- Lies between neighbouring folding implements on one axle, so that opening one doesn't drag the next along.
- Seven in each tool: 1,400,000 a year.
- Datum: the axle, a 4.9 mm pin; x along the handle, y to its back.
- The fullest stack is 13.6 mm between the side plates. Its four implements take 10.9 mm and a wave washer 0.7 mm; what is left is for four of these: three between the implements, and one between the last implement and the side plate.
- A fixed block over the axle has a notch that can hold the washer: x -2.2 to 0, from its underside at y 7.7 up to y 9.2.
- Lock parts fill the space above y 4.6 wherever x is more than 0.
- Friction tries to turn the washer with up to 75 N mm.
- Wet, salty, sometimes gritty; light oil.

Four washers share 2.0 mm, so each is 0.5 mm thick. At that thickness a stamping from stainless 301 strip is the natural piece: hard, flat and cheap to make by the million.

The disc is 8.8 mm across, with a 5 mm bore on the 4.9 mm axle. Its radius of 4.4 mm passes 0.2 mm under the lock parts.

To stop it turning, a tab runs up into the notch of the block. It can't stand in the middle, because the lock parts begin at x 0. So it is set to one side, from x -2.1 to -0.1, and reaches y 9. That leaves 0.1 mm of play on each side and 0.2 mm above.

The friction puts 75 / 8.4 = 9 N on the tab. It is 2 mm wide, and bending in its plane gives only about 110 MPa at the root.

The model, in FreeCAD:

```python
"""Tabbed washer."""

import FreeCAD as App
import Part
from FreeCAD import Vector

BORE = 5
SHIM_T, SHIM_R = 0.5, 4.4
SHIM_TAB = [(-2.1, 3), (-0.1, 3), (-0.1, 9), (-2.1, 9)]
SHIM_TAB_R = 0.4

points = [Vector(x, y, 0) for x, y in SHIM_TAB]
tab = Part.Face(Part.makePolygon(points + points[:1])).extrude(Vector(0, 0, SHIM_T))

# Upright edges at the outer end of the tab
tab_end = max(y for x, y in SHIM_TAB)
corners = [
    e
    for e in tab.Edges
    if all(abs(v.Y - tab_end) < 1e-6 for v in e.Vertexes)
    and abs(e.CenterOfMass.z - SHIM_T / 2) < 1e-6
]
tab = tab.makeFillet(SHIM_TAB_R, corners)

washer = Part.makeCylinder(SHIM_R, SHIM_T).cut(Part.makeCylinder(BORE / 2, SHIM_T))
washer = washer.fuse(tab).removeSplitter()

result = washer
Part.show(result)
```
